Nine thousand of these are needed a year, three for each vacuum ball valve, to hold a seat against the ball and carry a pipe stub. Along the port's axis from the ball's centre, the body offers an M68 x 1.5 thread from 34.5 to 44.5 mm and a stop face at 46 mm with a recess for a 68 x 2 mm O-ring; a 47.6 mm seat with a 39 x 3.5 mm O-ring needs backing at 32.5 mm and pushes out with 700 N; and the stub, of 304 stainless steel, has a 59 mm pilot that ends at 65 mm. Inside the body a second cap stands at right angles, so each keeps to its own side of the 45° plane; the passage is at least 30 mm clear, leakage below 1e-7 mbar·l/s at 1e-5 mbar and -20 to 80 °C, no gas may be trapped, and the cap unscrews for service.

The cap is investment cast in 304, the stub's own grade, so the two can be TIG welded. The flange and the 63 mm hexagon for a spanner stay as cast; the spigot and sealing faces are machined.

The flange stops on the body, so the 13.5 mm from its face to the pocket's floor fixes the squeeze on the seat's O-ring. A 35 mm hole keeps the passage clear and leaves a 6.5 mm shelf behind the seat. The nose tapers to 51.6 mm at its tip, which keeps two neighbouring caps 0.7 x √2 = 1.0 mm apart.

A slot 3 mm wide and 1.3 mm deep crosses the thread and reaches the relief groove behind it. Both would otherwise hold gas. A socket 59.1 mm across and 1 mm deep centres the stub for welding. The outer bore also carries a G1½ thread.

The thick wall is hard to feed and may be spongy, so the first castings are cut up and helium tested.

The part in FreeCAD (millimetres):

```python
"""Port cap."""

import math

import FreeCAD as App
import Part
from FreeCAD import Vector

PLAY = 0.1
LEAD_IN = 0.5
BODY_END = 46
BRANCH_R = 40.5
CAP_FLANGE = 50.5
CAP_END = 66
CAP_AF = 63
CAP_CORNERS = 69
PIPE_D = 47.8
PIPE_CORE = 45
PIPE_END = 47
PIPE_FLOOR = 42
BALL_BORE = 35
SEAT_D = 48
SEAT_BACK = 32.5
NOSE = 26.5
CAP_THREAD = 68
THREAD_END = 34.5
CAP_VENT_W, CAP_VENT_R, CAP_VENT_END, STUB_PILOT_D, STUB_FOOT = 3, 32.7, 42.5, 59, 65


def spun(profile):
    """Revolves a contour of (radius, height) points."""
    points = [Vector(r, 0, z) for r, z in profile]
    face = Part.Face(Part.makePolygon(points + points[:1]))
    return face.revolve(Vector(0, 0, 0), Vector(0, 0, 1), 360)


def band(bore, d, z, h):
    return [(bore / 2, z), (d / 2, z), (d / 2, z + h), (bore / 2, z + h)]


POCKET = [(SEAT_D / 2 + 0.4, NOSE), (SEAT_D / 2, NOSE + 0.4), (SEAT_D / 2, SEAT_BACK)]
CAP_SPIGOT = [(NOSE - 0.7, NOSE), (CAP_THREAD / 2 - 2.5, THREAD_END - 1.5), (CAP_THREAD / 2, THREAD_END + 1.5), (CAP_THREAD / 2, BODY_END)]
CAP_POCKET = [*POCKET, (BALL_BORE / 2, SEAT_BACK), (BALL_BORE / 2, PIPE_FLOOR)]
CAP_RELIEF = (CAP_THREAD - 2.2, BODY_END - 4.2, 3)  # leaves a land inside the O-ring
CAP_SOCKET = [((STUB_PILOT_D + PLAY) / 2, CAP_END), ((STUB_PILOT_D + PLAY) / 2, STUB_FOOT)]


def cap_grip():
    """The flange and the hexagon, which stay as cast."""
    corner_r = CAP_AF / 2 / math.cos(math.radians(30))
    angles = [math.radians(30 + 60 * i) for i in range(6)]
    corners = [Vector(corner_r * math.cos(a), corner_r * math.sin(a), CAP_FLANGE) for a in angles]
    height = CAP_END - CAP_FLANGE
    hexagon = Part.Face(Part.makePolygon(corners + corners[:1])).extrude(Vector(0, 0, height))
    hexagon = hexagon.common(Part.makeCylinder(CAP_CORNERS / 2, height, Vector(0, 0, CAP_FLANGE)))

    flange = Part.makeCylinder(BRANCH_R, CAP_FLANGE - BODY_END, Vector(0, 0, BODY_END))
    rim = [e for e in flange.Edges if abs(e.CenterOfMass.z - CAP_FLANGE) < 1e-4]
    flange = flange.makeFillet(1.5, rim)

    grip = flange.fuse(hexagon).removeSplitter()
    foot = [e for e in grip.Edges
            if all(abs(v.Z - CAP_FLANGE) < 1e-4 for v in e.Vertexes) and e.Length < CAP_AF]
    grip = grip.makeFillet(1.2, foot)
    return grip.cut(spun([(CAP_AF / 2 - 2, CAP_END + 1), (CAP_AF / 2 + 4, CAP_END - 2), (CAP_AF / 2 + 4, CAP_END + 1)]))


cap = cap_grip()
cap = cap.fuse(spun([(0, NOSE), *CAP_SPIGOT, (0, BODY_END)])).removeSplitter()
root, relief_z, relief_w = CAP_RELIEF
cap = cap.cut(spun(band(root, root + 20, relief_z, relief_w)))
seat_edges = [e for e in cap.Edges if abs(e.CenterOfMass.z - BODY_END) < 1e-4]
cap = cap.makeChamfer(LEAD_IN, [max(seat_edges, key=lambda e: e.Length)])
cap = cap.cut(spun([(0, NOSE), *CAP_POCKET, (PIPE_CORE / 2, PIPE_FLOOR), (PIPE_CORE / 2, PIPE_END), (PIPE_D / 2, PIPE_END), (PIPE_D / 2, STUB_FOOT),
                    *CAP_SOCKET[::-1], (0, CAP_END)]))

# pumps out the thread and its relief
half = CAP_VENT_W / 2
left = Vector(CAP_VENT_R, -half, CAP_VENT_END)
right = Vector(CAP_VENT_R, half, CAP_VENT_END)
sides = Part.makePolygon([left, Vector(CAP_VENT_R, -half, NOSE), Vector(CAP_VENT_R, half, NOSE), right])
end = Part.Arc(right, Vector(CAP_VENT_R, 0, CAP_VENT_END + half), left).toShape()
vent = Part.Face(Part.Wire(sides.Edges + [end])).extrude(Vector(CAP_VENT_W, 0, 0))
cap = cap.cut(vent).removeSplitter()

result = cap
Part.show(result)
```
